This beam joins the two sides of a lifted carriage and carries everything on it. Datum: middle of its underside, x along it, y to the rear.

- Welded feet under it at x ±580; the outer faces of the rails below are at x ±655.
- Two welded hollow posts, 140 × 80 mm, stand on top at x ±563, y −14. Their insides must not be sealed.
- A jack pushes up on a shelf welded to its rear, at x −30, y 245: 8.2 kN normally, 25 kN if the lift jams.
- M5 screws: a cabinet bracket on top at x −425 and −155, y 6 and 76; a cable chain below at x −46, y 14 and 30; a cable clamp on the rear face at x 42, 44 mm up.
- Plates close both ends.

Sixty a year, for an indoor workshop.

The jack pushes near mid-span and 245 mm behind the centre, so the beam bends and twists. An open channel is weak in twist; a closed tube is not.

I take S355 tube, 200 × 100 × 5 mm, laid flat. At 25 kN the bending moment is 25 × 1.16 / 4 = 7.3 kN m, or 74 MPa. Half the twist goes each way, 3.1 kN m, which adds about 17 MPa of shear. The 200 mm width also gives the posts a seat.

It is sawn to 1,294 mm, which leaves 8 mm at each end for the closing plates inside the rails' outer faces. An 8 mm hole under each post joins its inside to the tube's. The end plates close the tube, but the plate on top of each post has a 96 mm bore, which is open during welding and lets the air of both out. The seven M5 threads are cut straight into the 5 mm wall after welding, when the brackets' places are settled.

The model, in build123d:

```python
"""Cross member. Along x, with its underside on z = 0."""

from math import cos, radians, sin
from build123d import *

LEG_X = 580
TILT_Y = -492
WRIST_X = 252
CHANNEL_W = 150
CROSS, CROSS_WALL, CROSS_R = (200, 100), 5, 12
GUSSET_T = 8
FOOT_TURN = 33
FOOT_RISE = 38
FOOT_S = 676
PLATE_T = 25
SEAT_T = 22
SHIM_T = 1
CABINET_X = -290
BRACKET_HOLES, BRACKET_HOLES_Y = (270, 70), 41
CHAIN_X = -46
CHAIN_START = (-10, 574)
CLAMP_SCREW_X = -20
CLAMP_AT = (62, 44)
CROSS_L = 2 * (LEG_X + CHANNEL_W / 2 - GUSSET_T)
SEAT_S = FOOT_S + PLATE_T + SHIM_T
POST_S = SEAT_S + SEAT_T
X = Vector(1, 0, 0)
Y = Vector(0, 1, 0)
SIDES = (-1, 1)
LOW = (Align.CENTER, Align.CENTER, Align.MIN)
CUT = Mode.SUBTRACT


def polar(r, angle):
    return r * cos(radians(angle)), r * sin(radians(angle))


def grid(w, h, at=(0, 0)):
    return [(at[0] + i * w / 2, at[1] + j * h / 2) for i in SIDES for j in SIDES]


def rounds(d, z0, z1, at=((0, 0),), plane=Plane.XY, mode=Mode.ADD):
    with Locations(*[plane.location * Pos(x, y, min(z0, z1)) for x, y in at]):
        Cylinder(d / 2, abs(z1 - z0), align=LOW, mode=mode)


def holes(d, z0, z1, at=((0, 0),), plane=Plane.XY):
    rounds(d, z0, z1, at, plane, CUT)


def rounded(w, h, r, plane=Plane.XY, wall=0):
    with BuildSketch() as sketch:
        RectangleRounded(w, h, r)
        if wall:
            RectangleRounded(w - 2 * wall, h - 2 * wall, r - wall, mode=CUT)
    return plane * sketch.sketch


def across(y):
    return Plane((0, y, 0), x_dir=X, z_dir=-Y)


def bracket_holes():
    return grid(*BRACKET_HOLES, (0, BRACKET_HOLES_Y))


def chain_foot_holes():
    return [(CHAIN_X, CHAIN_START[0] + y) for y in (24, 40)]


def clamp_hole():
    return CLAMP_AT[0] + CLAMP_SCREW_X, CLAMP_AT[1]


def post_vents():
    y, x = polar(POST_S * cos(radians(FOOT_RISE)), FOOT_TURN)
    return [(s * (WRIST_X + x), TILT_Y + y) for s in SIDES]


with BuildPart() as part:
    extrude(rounded(*CROSS, CROSS_R, Plane.YZ.shift_origin((0, 0, CROSS[1] / 2)), CROSS_WALL), CROSS_L / 2, both=True)
    holes(5, CROSS[1] - CROSS_WALL, CROSS[1], [(CABINET_X + x, y) for x, y in bracket_holes()])
    holes(5, 0, CROSS_WALL, chain_foot_holes())
    holes(5, 0, CROSS_WALL, [clamp_hole()], across(CROSS[0] / 2))
    holes(8, CROSS[1] - CROSS_WALL, CROSS[1], post_vents())

result = part.part
```
